The owl's face needs a hard, shiny black beak that a child cannot pull off: 90 N straight forward, and it may not twist out of line either. It does not open.

Datum: the centre of its socket, on the front of the face plate. The socket is round, 4.5 mm across and 1.6 mm deep, with a round-ended slot 2.3 mm wide that reaches 7.6 mm below its centre. Its floor is 1.5 mm thick and has a 2.6 mm hole that can be reached from behind. The eyes' coloured rings leave about 12 mm between them at the narrowest. Let the beak stand no more than 9 mm proud. No sharp point, please; the toy is for children from three. 30,000 a year.

Glue alone is hard to trust at 90 N, so a screw from behind holds the beak. It is injection moulded in ABS, in a polished cavity that gives the shine without paint.

The outside is a drop, about 10.4 mm wide, 15 mm high and 6.6 mm proud, with its narrow end down and rounded. It is hollow, because a solid lump would sink as it cools.

In the middle stands a 4.2 mm spigot with a 1.8 mm pilot hole. A 2.3 x 8 mm screw gets 4.6 mm of full thread: 90/(π x 2.3 x 4.6) = 2.7 MPa in shear. Round the screw, 9.7 mm² of spigot is left, so the pull there is about 9 MPa. The pilot ends 0.5 mm beyond the screw's tip and leaves about 1.2 mm of skin, so the screw cannot break through.

A blade 2 mm wide runs down from the spigot into the socket's slot. One screw alone would let the beak turn.

The model, in build123d:

```python
"""Beak."""

from math import cos, radians, sin, tan
from build123d import *

THIN = 1.5
RIB_DRAFT = 0.6
PILOT_D = 1.8
LONG_SCREW = 8
BEAK_HEIGHT = 7
BEAK_HOLLOW = 0.72
BEAK_HALF = [(0, 6), (3.6, 5.1), (5.2, 1.8), (4.3, -2.6), (2.3, -6.6), (0.8, -8.7), (0, -9.2)]
SPIGOT_D = 4.2
SPIGOT_L = 1.6
BEAK_KEY_W = 2
BEAK_KEY_Y = -6.5
FAR = 400


def slab(x=(-FAR, FAR), y=(-FAR, FAR), z=(-FAR, FAR)):
    return Solid.make_box(x[1] - x[0], y[1] - y[0], z[1] - z[0], Plane((x[0], y[0], z[0])))


def post(d, tip, root, at=(0, 0), draft=RIB_DRAFT):
    """A round post or core pin along z: d across at its tip, growing toward its root by the draft."""
    return Solid.make_cone(d / 2, d / 2 + abs(root - tip) * tan(radians(draft)), abs(root - tip), Plane((*at, tip), z_dir=(0, 0, root - tip)))


def pilot(mouth, floor, at=(0, 0)):
    """The core pin of a screw's pilot hole: it has its size halfway down."""
    return post(PILOT_D - abs(mouth - floor) * tan(radians(RIB_DRAFT)), floor, mouth, at)


def beak_spigot(grow, z0, z1):
    """The beak's boss and the blade that keeps it upright, growing from z0 by the draft."""
    with BuildPart() as spigot:
        with BuildSketch(Plane.XY.offset(z0)):
            Circle(SPIGOT_D / 2 + grow)
            SlotCenterPoint((0, BEAK_KEY_Y / 2), (0, BEAK_KEY_Y), BEAK_KEY_W + 2 * grow)
        extrude(amount=z1 - z0, taper=-RIB_DRAFT)
    return spigot.part


def teardrop(size):
    """The beak's dome, at that share of its size."""
    outline = [*BEAK_HALF, *((-x, y) for x, y in BEAK_HALF[-2:0:-1])]
    with BuildPart() as dome:
        for rise in (radians(a) for a in range(3, 88, 12)):
            with BuildSketch(Plane.XY.offset(size * BEAK_HEIGHT * (sin(rise) - sin(radians(3))))):
                with BuildLine():
                    Spline([(x * size * cos(rise), y * size * cos(rise)) for x, y in outline], periodic=True)
                make_face()
        loft()
    return dome.part


with BuildPart() as part:
    add(teardrop(1))
    # hollow, with a keyed spigot that the screw draws into the plate
    add(teardrop(BEAK_HOLLOW), mode=Mode.SUBTRACT)
    add(beak_spigot(0, -SPIGOT_L, BEAK_HEIGHT) & (teardrop(0.9) + slab(z=(-SPIGOT_L, 0))))
    add(pilot(-SPIGOT_L, LONG_SCREW - THIN - SPIGOT_L + 0.5), mode=Mode.SUBTRACT)

result = part.part
```
